Owners empty a pool robot by opening its top, and this part is that top: a visible cover over the debris basket. Positions are from the centre plane, the robot's middle (front negative) and the ground. It turns by 117° about an axis at y 14, z 215.5, on a separate hinge block 117 mm wide, fixed by four 2.9 mm screws at x ±48.5, y −22 and −6. At the front, two sprung tongues, 6 mm wide and 4.2 mm high with their undersides at z 143, catch it at x ±63, y −179.5, through slots of 17 × 10.8 mm. Side panels meet it from x 105, z 156 at y −196 to x 147, z 179 at y 10. Behind it lies a fixed deck, with its front edge at y 20.5 and a tongue 101 mm wide that reaches forward to y 2, between the hinge block's ears. The basket's rim, up to 256 mm wide, rises from z 154 at y −161 to z 187 at y −10; a foam seal on it pushes up with 12 N per catch. Trapped air must escape as the robot sinks. Sun, pool water, 30,000 a year.

The top gets the most sun and is looked at most, so it is ASA with a fine grain, 2.5 mm thick. Its crowned shape gives stiffness, and ribs inside help it hold the seal down between hinge and catches. All these ribs are at most 1.5 mm thick where they meet the skin; at 2.3 to 3.1 mm for the seal's rib and up to 2.4 mm for the others, they would leave sink marks outside. The hooks are 3.2 mm thick there, and a polished face would show it, so the outer face is grained to hide what they leave. Its upright edges, with less than 1° of draft, stay smooth, since grain would scuff there as the part leaves the mould.

Two hooks, 15 × 3 mm, reach down through the slots. Each has an eye 9.6 mm wide for the tongue. Under the eye a bar 3.9 mm high remains; bent by 12 N over the 9.6 mm, it sees roughly 5 MPa, which is little for ASA. A slide from the front cores both eyes.

At the rear a sunk pocket takes the hinge block, screwed from below so that no head shows. An upright rib follows the basket's rim and holds the foam seal in place. It is 1 mm thick at its edge, so the seal's designer is asked to cut the foam's groove 0.8 mm wide instead of 1.5 mm, to grip it.

Air would gather under the crown and make the robot float, so eight louvres in the panel each have a slot of 4 × 1.5 mm. The ribs across the lid are kept to 3 mm to let the air slide past; two of 8 to 9 mm run lengthwise, the way it goes. But inside the seal the crown rises some 12 mm more behind the slots and would keep at least 35 ml of air, which lifts with 0.35 N or more. Some 6 ml of it would be shut in between the two lengthwise ribs, which run up to the hinge block's pocket. Three holes of 6 mm through the crown, at x ±70, y −19 and at x 0, y −36, let nearly all of it out. Smaller ones won't do: at 3 mm, surface tension holds back air that reaches 10 mm below the hole's top; at 6 mm, only 5 mm, half of which is the wall.

The grooves on both flanks are only for looks: they are 0.8 mm deep, run up the flank and lie 9 to 29 mm ahead of the hinge's axis, where a pull has hardly any lever. Fingers lift the lid by its front edge, which stands 3 mm out over the wall below.

The part in build123d (millimetres):

```python
"""Lid."""

import functools
import math
from build123d import *

WALL, DRAFT = 2.5, 0.6
SMALL_CLEAR = 3.2
HINGE_Y = 14
LID_ROWS = [(-202, 162.5, 0.1, 47, 95.5, 159.5, 102.5, 154.5), (-165, 174.7, 0.4, 52, 105, 171, 118.5, 161), (-125, 187, 2.2, 58, 112, 183, 131, 167),
            (-85, 198, 2.5, 61, 115.5, 193.5, 138, 172), (-45, 208, 1.6, 62, 116.5, 203.5, 143, 176), (-8, 216, 0.6, 62, 115.5, 210.5, 146, 178.5), (28, 221.5, 0.1, 62, 114, 214.5, 147.5, 180)]
LID_FRONT, LID_SEAM, SEAM_GAP = -196.5, [(-210, 153.3), (-79, 172.7), (35, 180.2)], 0.3
LID_HEEL = [(10, 140), (10, 179), (24.7, 181.4)]                    # behind the hinge the lid's lower edge rises, to swing clear of the side panels
INSERT_X = 58.5
INSERT_FRONT = -29
INSERT_FLOOR = 201.5
INSERT_SCREWS = [(s * 48.5, y) for s in (-1, 1) for y in (-22, -6)]
LOUVRES, LOUVRE_Y, LID_RIBS = [11 * k - 38.5 for k in range(8)], -58.5, (-136, -106, -76)
VENTS, VENT_D = [(-70, -19), (0, -36), (70, -19)], 6
HOOK_X, HOOK_Y, HOOK_W, HOOK_T, HOOK_BOTTOM, LATCH_Z = 63, -179.5, 15, 3, 139, 143
EYE_W = 9.6
DECK_FRONT = 20.5
BASKET_HALF = [(92, -161, 14), (119, -138, 14), (128, -32, 14), (112, -10, 14)]
RIM_Z = 154
RIM_SLOPE = 12.3
SEAL_RIB = 3.5
ADD, CUT, KEEP, APART = Mode.ADD, Mode.SUBTRACT, Mode.INTERSECT, Mode.PRIVATE
UP, DOWN, SIDES = (0, 0, 1), (0, 0, -1), (1, -1)


def tan(degrees):
    return math.tan(math.radians(degrees))


def level(z):
    """Sketch plane for (x, y); depths run up."""
    return Plane.XY.offset(z)


def across(x):
    """Sketch plane for (y, z); depths run toward +X."""
    return Plane.YZ.offset(x)


def station(y):
    """Sketch plane for (x, z); depths run toward the front."""
    return Plane.XZ.offset(-y)


def spot(x, y, z, way=UP):
    """A place whose own Z points along way."""
    return Plane((x, y, z), x_dir=(0, 1, 0) if way[0] else (1, 0, 0), z_dir=way).location


def both_sides(half):
    """The whole outline from the corners of its half."""
    return list(half) + [(-c[0], *c[1:]) for c in reversed(half) if c[0]]


def box(u0, u1, v0, v1, r=0):
    return [(u0, v0, r), (u1, v0, r), (u1, v1, r), (u0, v1, r)]


def oblong(w, h, r=0, u=0, v=0):
    return box(u - w / 2, u + w / 2, v - h / 2, v + h / 2, r)


def moved_in(corners, inset):
    """The corners (u, v, radius) with each side moved in; inset is one size, or one for each side."""
    points, count = [Vector(c[0], c[1]) for c in corners], len(corners)
    insets = inset if isinstance(inset, list) else [inset] * count
    hand = math.copysign(1, sum(points[k - 1].cross(points[k]).Z for k in range(count)))
    normals = [Vector(0, 0, hand).cross(points[(k + 1) % count] - points[k]).normalized() for k in range(count)]
    result = []
    for k, corner in enumerate(corners):
        a, b, p, q = normals[k - 1], normals[k], insets[k - 1], insets[k]
        bend, r = a.cross(b).Z, corner[2] if len(corner) > 2 else 0
        shift = Vector(p * b.Y - q * a.Y, q * a.X - p * b.X) / bend if abs(bend) > 1e-6 else a * p
        result.append((corner[0] + shift.X, corner[1] + shift.Y, r and max(r - math.copysign(1, bend * hand) * (p + q) / 2, 0.3)))
    return result


def sketch(corners, plane=Plane.XY, inset=0):
    """A face through corners (u, v) or (u, v, radius)."""
    corners = moved_in(corners, inset)
    points, runs, edges = [Vector(c[0], c[1]) for c in corners], [], []
    for k, (_, _, r) in enumerate(corners):
        here = points[k]
        back, on = (points[k - 1] - here).normalized(), (points[(k + 1) % len(points)] - here).normalized()
        half = math.radians(back.get_angle(on)) / 2
        runs.append([here + back * (r / math.tan(half)), here + (back + on).normalized() * (r / math.sin(half) - r), here + on * (r / math.tan(half))] if r else [here])
    for run, following in zip(runs, runs[1:] + runs[:1]):
        if len(run) == 3:
            edges.append(Edge.make_three_point_arc(*run))
        if (following[0] - run[-1]).length > 1e-4:
            edges.append(Edge.make_line(run[-1], following[0]))
    return plane * Face(Wire(edges))


def pad(corners, plane, depth, draft=0, inset=0, mode=ADD):
    """The outline drawn out by depth; with draft it narrows on the way."""
    if not draft:
        return extrude(sketch(corners, plane, inset), abs(depth), dir=plane.z_dir * math.copysign(1, depth), mode=mode)
    return loft([sketch(corners, plane, inset), sketch(corners, plane.offset(depth), inset + abs(depth) * tan(draft))], ruled=True, mode=mode)


def pocket(corners, plane, depth, draft=0, inset=0):
    return pad(corners, plane, depth, draft, inset, CUT)


def tool(corners, plane, depth, draft=0, inset=0):
    """A pad kept apart, to be patterned or trimmed before it is used."""
    return pad(corners, plane, depth, draft, inset, APART)


def turned(profile):
    """The corners (radius, z) revolved about Z."""
    return revolve(sketch(profile, Plane.XZ), Axis.Z, mode=APART)


def peg(d, length, draft=DRAFT, lead=0):
    """A round of diameter d at its root, narrowing along Z; lead chamfers its tip."""
    tip = d / 2 - length * tan(draft)
    return turned([(0, 0), (d / 2, 0), *([(tip, length - lead), (tip - lead, length)] if lead else [(tip, length)]), (0, length)])


def pattern(feature, places, mode=ADD):
    add([place * feature for place in places], mode=mode)


def mirrored(feature):
    return [feature, feature.mirror(Plane.YZ)]


def rib(corners, plane, thickness, draft=DRAFT, tip=None):
    """A rib drawn as an outline on the plane, thinning toward the end of the sketch's v that tip names (+1 or -1)."""
    us, vs = [c[0] for c in corners], [c[1] for c in corners]
    root, end = (min(vs), max(vs)) if tip > 0 else (max(vs), min(vs))
    half = thickness / 2 + abs(end - root) * tan(draft)
    wedge = [(-half, root - tip), (half, root - tip), (thickness / 2, end + tip), (-thickness / 2, end + tip)]
    section = Plane(plane.from_local_coords((min(us) - 1, 0)), x_dir=-plane.z_dir, z_dir=plane.x_dir)
    return tool(corners, plane.offset(-half - 1), 2 * half + 2) & tool(wedge, section, max(us) - min(us) + 2)


def under_seam(lift=0):
    """All that lies below the seam between lid and side panels."""
    a, b, c = [(y, z + lift) for y, z in LID_SEAM]
    face = Face(Wire([Edge.make_three_point_arc(a, b, c), *Wire.make_polygon([c, (c[0], 60), (a[0], 60), a], close=False).edges()]))
    return extrude(across(-200) * face, 400, dir=(1, 0, 0), mode=APART)


@functools.cache
def lid_skin(inset=0):
    sections = []
    for y, ridge, depth, panel, shoulder_x, shoulder_z, edge_x, edge_z in LID_ROWS:
        past = Vector(edge_x, edge_z) + Vector(edge_x - shoulder_x, edge_z - shoulder_z).normalized() * 10
        half = [(0, ridge + 1.6 - depth, 1400), (panel, ridge + 0.3 - depth), (panel + 9, ridge), (shoulder_x, shoulder_z, 14), (past.X, past.Y), (past.X, 110)]
        sections.append(sketch(both_sides(half), station(y), inset))
    with BuildPart() as skin:
        loft(sections)
    return skin.part


def lid_height(y):
    """Of the sunk panel, on the centre plane."""
    (a, b), = [(p, q) for p, q in zip(LID_ROWS, LID_ROWS[1:]) if p[0] <= y < q[0]]
    return a[1] - a[2] + (b[1] - b[2] - a[1] + a[2]) * (y - a[0]) / (b[0] - a[0]) + 1.1


def rim_height(y):
    return RIM_Z + (y - BASKET_HALF[0][1]) * tan(RIM_SLOPE)


def over_rim(height):
    """Sketch plane parallel to the basket's rim, that high above it."""
    return Plane((0, 0, rim_height(0) + height), x_dir=(1, 0, 0), z_dir=(0, -tan(RIM_SLOPE), 1))


def rim_ring(outer, inner, draft=0):
    """An upright ring between two insets of the basket's outline, from SEAL_RIB above the rim; with draft it thickens upward from that sloping edge."""
    outline, height = [(x, y / math.cos(math.radians(RIM_SLOPE)), r) for x, y, r in both_sides(BASKET_HALF)], 40
    upright = lambda inset, more: loft([sketch(outline, over_rim(SEAL_RIB), inset), sketch(outline, over_rim(SEAL_RIB + height), inset + more)], ruled=True, mode=APART)
    return upright(outer, -height * tan(draft)) - upright(inner, height * tan(draft))


def louvre(width, depth, draft, height=8):
    """An upright block whose floor lies that deep under the lid's panel."""
    panel = Plane((0, LOUVRE_Y, lid_height(LOUVRE_Y)), x_dir=(1, 0, 0), z_dir=(0, -0.24, 1))
    return tool(oblong(width, width + 7.5, 0.6, v=LOUVRE_Y), level(196), 20, -draft) & tool(oblong(20, 30), panel.offset(-depth), height)


def hook_eyes():
    return [tool(oblong(EYE_W, 5.2, 0, s * HOOK_X, LATCH_Z + 2.5), station(HOOK_Y + 2.5), 25, -DRAFT) for s in SIDES]


@functools.cache
def make_lid():
    within = lid_skin(WALL / 2)
    with BuildPart() as lid:
        add(lid_skin())
        add(lid_skin(WALL + 0.1) & tool([(LID_FRONT + 2.2, 100), (40, 100), (40, 240), (LID_FRONT + 3.6, 240)], across(-200), 400), mode=CUT)
        pad([(LID_FRONT - 0.2, 140), *LID_HEEL, (24.3, 212), (19.8, 216.3), (HINGE_Y + 3, 221), (HINGE_Y + 2.8, 230), (LID_FRONT + 1, 230)], across(-200), 400, mode=KEEP)
        add(tool(box(22.6, 26, 170, 212), across(-200), 400) - lid_skin(0.8), mode=CUT)   # on the flanks the rear seam is a rebate that stands upright and doesn't lean
        add(under_seam(SEAM_GAP / 2), mode=CUT)
        pocket(box(-116, 116, DECK_FRONT - 0.7, 30), level(205), 20, -1)   # round the deck's corners
        # the seal's rib, stiffening ribs, and two hooks with eyes for the tongues; against sink marks no rib is thicker than 1.5 at the skin
        add(rim_ring(2.5, 3.5, DRAFT) & within)
        add([rib(box(-112, 112, 165, 215), station(y), 0.8, tip=-1) & within - Pos(0, 0, -3) * lid_skin(WALL + 0.1) for y in LID_RIBS])   # shallow, so that the air slides under them
        along_crown = lambda x: Plane((x, -160, 165), x_dir=(0, 1, tan(15)), z_dir=(1, 0, 0))   # so that the long ribs are as thin at the rear as in front
        add([rib([(-34.8, 2), (0, 0), (62.4, 0.9), (133.9, 0), (139.2, 19.7), (-30.4, 18.5)], along_crown(x), 1.3, tip=-1) & within for x in (-31, 31)])
        add([rib(box(-194.5, -183, 158, 175), across(x), 1.3, tip=-1) & within for x in (-86, -56, 56, 86)])
        hook = tool(oblong(HOOK_W, HOOK_T, 0, HOOK_X, HOOK_Y), level(HOOK_BOTTOM), 35, -DRAFT, 0.2) - tool([(HOOK_Y - 0.5, HOOK_BOTTOM), (HOOK_Y + 2, HOOK_BOTTOM), (HOOK_Y + 2, HOOK_BOTTOM + 2.5)], across(50), 30)
        add([h & within for h in mirrored(hook)])
        add(hook_eyes(), mode=CUT)
        # the pocket for the hinge block, and the notch for the deck's tongue
        add(tool(box(-INSERT_X - 2.2, INSERT_X + 2.2, INSERT_FRONT - 2.2, HINGE_Y + 2), level(INSERT_FLOOR - WALL), 25, -DRAFT) & within)
        pocket(box(-INSERT_X, INSERT_X, INSERT_FRONT, 30), level(INSERT_FLOOR), 25, -DRAFT)
        pocket(box(-INSERT_X, INSERT_X, -2, 30), level(INSERT_FLOOR - WALL), WALL)
        pattern(peg(SMALL_CLEAR, WALL), [spot(x, y, INSERT_FLOOR, DOWN) for x, y in INSERT_SCREWS], CUT)
        # eight louvres behind the panel, whose slots let the air out from under the lid; three shallow grooves on each flank, behind a line
        pattern(louvre(9.2, 4.6, 1.5, 2.8), [Pos(x, 0) for x in LOUVRES])
        pattern(louvre(6, 2.8, 1.5) + tool(oblong(4, 1.5, 0, 0, LOUVRE_Y + 5.6), level(196), 20, -1), [Pos(x, 0) for x in LOUVRES], CUT)
        grooves = [Pos(0, y) * tool(box(123.5, 137, -1.2, 1.2, 1), level(180), 30, -3) for y in (-15, -5, 5)] + [tool([(115, -28), (142, -23), (142, -20.6), (115, -25.6)], level(176), 36, -3)]
        add([g - lid_skin(0.8) for groove in grooves for g in mirrored(groove)], mode=CUT)
        # vents at the highest places inside the seal, wide enough that surface tension doesn't hold the air back
        pattern(peg(VENT_D, 14, -DRAFT), [spot(x, y, 216, DOWN) for x, y in VENTS], CUT)
    return lid.part


result = make_lid()
```
